We need a bridge over the open top of each bearing slot on a wax mill. Take the middle of its underside as datum.

It sits on two iron lands, together 118 × 30 mm, with a 60 mm slot between them. M6 threads, 17 mm deep, lie 45 mm to each side, and the bolts are M6 × 25. On the centre line an M8 × 45 hexagon screw, pitch 1.25 mm, passes down to set the roller gap. Its tip works 5.6 to 7.6 mm below the datum and pushes up with 1 kN. A 6.8 mm high nut locks it from above and needs a flat seat. With the tip at its lowest, the screw head's underside is 37.4 mm above the datum. The bearing block also rises against the cap's underside as its upper stop.

The cap gets splashed with soapy water. Quantity: 1,200 a year.

The cap is a short beam, loaded in the middle and held 45 mm to each side. Cast iron suits it, sand cast with the flat underside as the parting face and then painted.

The top is arched. It is 11.5 mm thick under the bolt heads and rises to 19 mm near the middle, where bending is greatest. Across the screw hole the stress is about 500 × 45 / (22 × 19² / 6) = 17 MPa, even without counting the boss, so the cap hardly gives.

A 21 mm boss brings the centre to 22 mm. That gives the M8 screw a long thread and the lock nut a machined seat, with 15.4 mm of screw above it for a nut 6.8 mm high.

At 11.5 mm thick, the M6 × 25 bolts reach 13.5 mm into the 17 mm threads. Spot faces 16 mm across give their heads a flat seat on the cast surface. The underside is faced because it is both the joint and the block's stop.

CAD program (FreeCAD, mm):

```python
"""Cap."""

import math

import FreeCAD as App
import Part
from FreeCAD import Vector

UPRIGHT_W = 118
UPRIGHT_T = 30
UPRIGHT_R = 11
DRAFT, STOCK = 1, 2.5
CAP_H, ARCH_W, ARCH_H, BOSS_D, BOSS_H, BLEND_R = 11.5, 70, 19, 21, 22, 2
CAP_BOLT_X = 45
CAP_HOLE_D = 6.6
SPOT_D = 16
SPOT_DEPTH = 1.5


def rounded_outline(z, inset):
    """Outline of the upright at height z, drawn in by inset."""
    x, y = UPRIGHT_W / 2 - UPRIGHT_R, UPRIGHT_T / 2 - UPRIGHT_R
    arcs = [
        Part.makeCircle(
            UPRIGHT_R - inset, Vector(cx, cy, z), Vector(0, 0, 1), start, start + 90
        )
        for cx, cy, start in ((x, y, 0), (-x, y, 90), (-x, -y, 180), (x, -y, 270))
    ]
    edges = []
    for arc, following in zip(arcs, arcs[1:] + arcs[:1]):
        edges.append(arc)
        edges.append(
            Part.makeLine(arc.Vertexes[-1].Point, following.Vertexes[0].Point)
        )
    return Part.Wire(edges)


def cap_casting():
    """Flat side down, with stock under it and on the boss."""
    top, under = CAP_H + SPOT_DEPTH, -STOCK
    height = ARCH_H + 2 * STOCK
    arch = Part.Arc(
        Vector(-ARCH_W / 2, -UPRIGHT_T, top),
        Vector(0, -UPRIGHT_T, ARCH_H),
        Vector(ARCH_W / 2, -UPRIGHT_T, top),
    ).toShape()
    sides = Part.makePolygon(
        [
            Vector(ARCH_W / 2, -UPRIGHT_T, top),
            Vector(UPRIGHT_W, -UPRIGHT_T, top),
            Vector(UPRIGHT_W, -UPRIGHT_T, under),
            Vector(-UPRIGHT_W, -UPRIGHT_T, under),
            Vector(-UPRIGHT_W, -UPRIGHT_T, top),
            Vector(-ARCH_W / 2, -UPRIGHT_T, top),
        ]
    )
    profile = Part.Face(Part.Wire([arch] + sides.Edges)).extrude(
        Vector(0, 2 * UPRIGHT_T, 0)
    )
    boss_h = BOSS_H + STOCK - CAP_H
    boss = Part.makeCone(
        BOSS_D / 2,
        BOSS_D / 2 - boss_h * math.tan(math.radians(3 * DRAFT)),
        boss_h,
        Vector(0, 0, CAP_H),
    )
    casting = Part.makeLoft(
        [
            rounded_outline(under, 0),
            rounded_outline(under + height, height * math.tan(math.radians(DRAFT))),
        ],
        True,
        True,
    ).common(profile)
    # the rim of the top, without the two creases where the arch meets the flats
    rim = [
        e
        for e in casting.Edges
        if e.BoundBox.ZMin > CAP_H and abs(abs(e.CenterOfMass.x) - ARCH_W / 2) > 1
    ]
    casting = casting.makeFillet(BLEND_R, rim).fuse(boss).removeSplitter()
    # the foot of the boss
    around = App.BoundBox(-BOSS_D, -BOSS_D, CAP_H, BOSS_D, BOSS_D, BOSS_H)
    foot = [e for e in casting.Edges if around.isInside(e.BoundBox)]
    return casting.makeFillet(BLEND_R, foot)


cap = cap_casting().common(
    Part.makeBox(
        2 * UPRIGHT_W, 2 * UPRIGHT_T, BOSS_H, Vector(-UPRIGHT_W, -UPRIGHT_T, 0)
    )
)
holes = [Part.makeCylinder(8 / 2, BOSS_H)]  # M8
for x in (-CAP_BOLT_X, CAP_BOLT_X):
    holes.append(Part.makeCylinder(CAP_HOLE_D / 2, BOSS_H, Vector(x, 0, 0)))
    holes.append(Part.makeCylinder(SPOT_D / 2, BOSS_H - CAP_H, Vector(x, 0, CAP_H)))
for hole in holes:
    cap = cap.cut(hole)

result = cap.removeSplitter()
Part.show(result)
```
